- Purpose: a sample of transformer cover in which a bushing is delivered, leak-tested and heat-tested.
- Thickness is set at 8 mm, and the hole by DIN 42539 at 119 to 120 mm. The hole's axis is the datum.
- Through the hole passes a porcelain spigot, up to 118.5 mm across as fired.
- On top lies a rubber gasket, 160 mm outside and 118 mm bore. Underneath lies a soft ring of 160 and 120 mm.
- These two squeeze the plate with up to 23 kN.
- The test frame takes plates up to 240 x 270 mm and needs a free border round the gasket to hold and seal.
- During heating tests one conductor carries 4,500 A at 50 Hz through the hole.
- 2,000 a year.

The heating test settles the material. Plain steel would form a closed magnetic ring round a single 4,500 A conductor and overheat. Stainless steel 304 is non-magnetic and does not rust in store.

The part is a flat plate with one hole, so it is laser-cut from 8 mm sheet and deburred to protect the gasket.

The hole is 119 mm, the tight end of the standard's range, so a bushing that enters the sample also enters every real cover. It still clears the largest spigot.

At 212 x 244 mm the plate fits the frame. Beyond the 160 mm gasket it leaves a border of 26 mm on two sides and 42 mm on the others. The squeeze acts on both faces at nearly the same diameter, so it hardly bends the plate.

CAD program (OpenSCAD, mm):

```openscad
// Tank cover.

$fn = 192;

cover_x = 212;
cover_y = 244;
cover_t = 8;
cover_hole = 119;
eps = 0.01;

module cover() {
    difference() {
        translate([-cover_x / 2, -cover_y / 2, 0])
            cube([cover_x, cover_y, cover_t]);
        translate([0, 0, -eps])
            cylinder(d = cover_hole, h = cover_t + 2 * eps);
    }
}

cover();
```
